Two of these, one in each pedestal of a cart, carry the stub shafts on which a car cockpit is rolled by hand. Measure inward from the pedestal's outer face. The pedestal has a 96.06 mm bore from 4 to 16 mm in, with four M10 threads on a 125 mm circle, and the inside is free as far as 94, where the shaft widens to a 92 mm flange. A 10 mm plate lies on the outer face and is clamped by the same screws. Outside that, a rotating disc starts at −25, and its rim, 154 mm across inside, reaches back to −12. The shaft runs in two sealed ball bearings, 40 × 80 × 18, and carries 750 N at 256 mm in. Yearly need: 80.

The load hangs far beyond the bearings, so their spacing matters most. The housing uses nearly all the depth there is, from −22 to 90 mm, which puts the bearings' centres 94 mm apart. The inner one then carries 750 × 269/94 = 2.1 kN and the outer one 1.4 kN, both small for this size.

It is turned from C45 steel. Two 80 mm seats, each 18 deep, open at opposite ends, and the 72 mm bore between them leaves a 4 mm shoulder for each outer ring. The wall round the seats is 8 mm.

The 96 mm body fits the pedestal's bore, which sets the shaft's position. The flange is 150 across and 12 thick. That leaves 2 mm inside the rotating rim and 3 mm behind the disc, so the four M10 screws are countersunk: a cap or button head would touch.

The part in FreeCAD (millimetres):

```python
"""Bearing housing."""

import FreeCAD as App
import Part
from FreeCAD import Vector

CLEAR = {3: 3.4, 4: 4.5, 5: 5.5, 6: 6.6, 8: 9, 10: 11, 12: 13.5}  # ISO 273 medium
PRESS = 0.02
BACK_T = 10
HOUSING_FLANGE, HOUSING_END, HOUSING_D, HOUSING_PCD = -22, 90, 96, 125
SEAT_D = 80
SEAT_W = 18


def circle_of(place, pcd, count, start=0):
    """Seats on a bolt circle about the z axis of a place."""
    seats = []
    for k in range(count):
        turn = App.Rotation(Vector(0, 0, 1), start + 360 * k / count)
        seats.append(place * App.Placement(turn.multVec(Vector(pcd / 2, 0, 0)), turn))
    return seats


def turned_over(z):
    return App.Placement(Vector(0, 0, z), App.Rotation(Vector(1, 0, 0), 180))


def holes(seats, d, depth):
    """Plain holes, to depth under each seat."""
    hole = Part.makeCylinder(d / 2, depth, Vector(0, 0, -depth))
    return [hole.transformed(s.toMatrix()) for s in seats]


def sunk_holes(seats, m, depth):
    """Clearance holes, countersunk for ISO 10642."""
    sink = Part.makeCone(1.12 * m, 0, 1.12 * m, Vector(0, 0, 0), Vector(0, 0, -1))
    return holes(seats, CLEAR[m], depth) + [sink.transformed(s.toMatrix()) for s in seats]


def half_section(profile):
    """A face to revolve about z, from points (radius, z); a third number is the chamfer at that corner."""
    corners = []
    for before, point, after in zip([profile[-1], *profile], profile, [*profile[1:], profile[0]]):
        here = Vector(point[0], 0, point[1])
        if len(point) > 2:
            for p in (before, after):
                along = Vector(p[0], 0, p[1]) - here
                along.normalize()
                corners.append(here + along * point[2])
        else:
            corners.append(here)
    return Part.Face(Part.makePolygon(corners + [corners[0]]))


HOUSING_HOLES = circle_of(turned_over(HOUSING_FLANGE), HOUSING_PCD, 4, 45)
SEAT_R = (SEAT_D - PRESS) / 2
HOUSING = [(SEAT_R, HOUSING_FLANGE, 0.5), (75, HOUSING_FLANGE, 1), (75, -BACK_T, 0.5), (HOUSING_D / 2, -BACK_T), (HOUSING_D / 2, HOUSING_END, 1),
           (SEAT_R, HOUSING_END, 0.5),
           (SEAT_R, HOUSING_END - SEAT_W), (36, HOUSING_END - SEAT_W), (36, HOUSING_FLANGE + SEAT_W), (SEAT_R, HOUSING_FLANGE + SEAT_W)]

turned = half_section(HOUSING).revolve(Vector(0, 0, 0), Vector(0, 0, 1), 360)
housing = Part.makeSolid(turned.Shells[0])
housing = housing.cut(sunk_holes(HOUSING_HOLES, 10, -HOUSING_FLANGE - BACK_T))

result = housing
Part.show(result)
```
